A toothed belt runs along the outside of one beam of a robot's forked arm and needs a cover against spatter and dust. Measure from the wrist's bend axis, back along the arm and up. The belt joins a pulley on that axis to another 271.5 mm back and 44 mm up, both 32 mm across their flanges. The pulleys stand up to 9.7 mm out of the beam's flat side face. That face reaches from 40 mm ahead of the axis to 396 mm behind it, with a round tip of 40 mm radius. It has M3 threads, 8 mm deep, at (370, 52), (370, -12), (196, 0), (188, 55), (80, -13.5) and (62, 33). The arm works in narrow jigs, so the cover should add little width, and it may be knocked. 300 a year for this side.

The cover has to be thin over the pulleys and stiff at its rim. Bent sheet can't follow the round tip, and a die isn't worth paying for at 300 a year, so it is milled from 13 mm 6061 plate and painted.

A pocket 11 mm deep follows the belt's run. It clears the pulleys by 1.3 mm and leaves a 2 mm skin. Outside the pocket the plate keeps its full thickness, which takes knocks and gives a flat face for sealant.

The outer edge has a 5 mm bevel, so that it slides off a jig instead of catching. Six M3 screws sit in counterbores 9 mm deep. That leaves 4 mm under each head and puts 6 mm of an M3 x 10 into the beam. Two shallow grooves run across the cover behind the tip. They are 0.5 mm deep, so the skin is down to 1.5 mm where they cross the pocket.

The part in OpenSCAD (millimetres):

```openscad
// Near fork cover. x runs forward along the arm, with the wrist's bend axis at x = 640, y = 0; y is up, and z points outward from the beam's face.

$fn = 96;
ARC_STEPS = 32;  // facets in each rounded corner of an outline
eps = 0.01;

CLEAR = 3.4;  // ISO 273 medium, M3
COUNTER = [6, 9];  // diameter and depth of the counterbores

UPPER_ARM = 640;
FORK_TOP = 70;
TIP_R = 40;
// Outlines are corners [x, y, radius]
LID_ROOM = [[292, 24, 14], [292, 62.5, 14], [384, 62.5, 30], [659, 15.5, 17], [659, -21.5, 17], [440, 8, 30], [400, 14, 30]];
FORK_LID = [
    [256, -25, 8], [256, 58, 10], [268, FORK_TOP, 16], [412, FORK_TOP, 20], [570, TIP_R, 150],
    [UPPER_ARM + TIP_R, TIP_R, TIP_R - 0.1], [UPPER_ARM + TIP_R, -54, TIP_R - 0.1],
    [572, -21, 120], [440, -9, 200], [365, -7, 150], [300, -21, 150]
];
FORK_LID_THICK = 13;
FORK_LID_SKIN = 2;
FORK_LID_BEVEL = 5;
TIP_SEAMS = [571, 585];
SEAM_WIDE = 3;
LID_SEAM_DEEP = 0.5;
FORK_LID_SPOTS = [[270, 52], [270, -12], [444, 0], [452, 55], [560, -13.5], [578, 33]];

function frame(u0, u1, v0, v1, r) = [[u0, v0, r], [u0, v1, r], [u1, v1, r], [u1, v0, r]];

function xy(p) = [p[0], p[1]];
function unit(v) = v / norm(v);

// The arc round one corner, from the side of the corner before it to the side of the one after.
function corner_arc(before, corner, after, inset) =
    let (
        here = xy(corner),
        r = corner[2],
        back = unit(xy(before) - here),
        on = unit(xy(after) - here),
        half = acos(back * on) / 2,
        centre = here + unit(back + on) * r / sin(half),
        start = here + back * r / tan(half) - centre,
        side = sign(back[1] * on[0] - back[0] * on[1]),  // 1 for a left turn, -1 for a right turn
        from = atan2(start[1], start[0]),
        sweep = side * (180 - 2 * half)
    )
    [for (k = [0 : ARC_STEPS])
        let (a = from + sweep * k / ARC_STEPS)
        centre + (r + side * inset) * [cos(a), sin(a)]];

// Points of a clockwise outline of lines and corner radii, moved inward by inset.
function outline(points, inset = 0) =
    let (n = len(points))
    [for (i = [0 : n - 1])
        each corner_arc(points[(i + n - 1) % n], points[i], points[(i + 1) % n], inset)];

// An outline drawn up from z = 0, with a chamfer round its top face.
module bevelled_slab(points, height, bevel) {
    rim = outline(points);
    top = outline(points, bevel);
    n = len(rim);
    polyhedron(
        points = concat(
            [for (p = rim) [p[0], p[1], 0]],
            [for (p = rim) [p[0], p[1], height - bevel]],
            [for (p = top) [p[0], p[1], height]]
        ),
        faces = concat(
            [[for (i = [n - 1 : -1 : 0]) i]],
            [for (k = [0, n], i = [0 : n - 1])
                let (j = (i + 1) % n)
                [k + i, k + j, k + n + j, k + n + i]],
            [[for (i = [0 : n - 1]) 2 * n + i]]
        ),
        convexity = 6
    );
}

module room() {
    translate([0, 0, -eps])
        linear_extrude(FORK_LID_THICK - FORK_LID_SKIN + eps, convexity = 4)
            polygon(outline(LID_ROOM));
}

module seams() {
    for (x = TIP_SEAMS)
        translate([0, 0, FORK_LID_THICK - LID_SEAM_DEEP])
            linear_extrude(LID_SEAM_DEEP + eps)
                polygon(outline(frame(x, x + SEAM_WIDE, -28, 42, 1.3)));
}

module bolt_holes() {
    for (spot = FORK_LID_SPOTS)
        translate(spot) {
            translate([0, 0, -0.5])
                cylinder(d = CLEAR, h = FORK_LID_THICK);
            translate([0, 0, FORK_LID_THICK - COUNTER[1]])
                cylinder(d = COUNTER[0], h = COUNTER[1] + eps);
        }
}

difference() {
    bevelled_slab(FORK_LID, FORK_LID_THICK, FORK_LID_BEVEL);
    room();
    seams();
    bolt_holes();
}
```
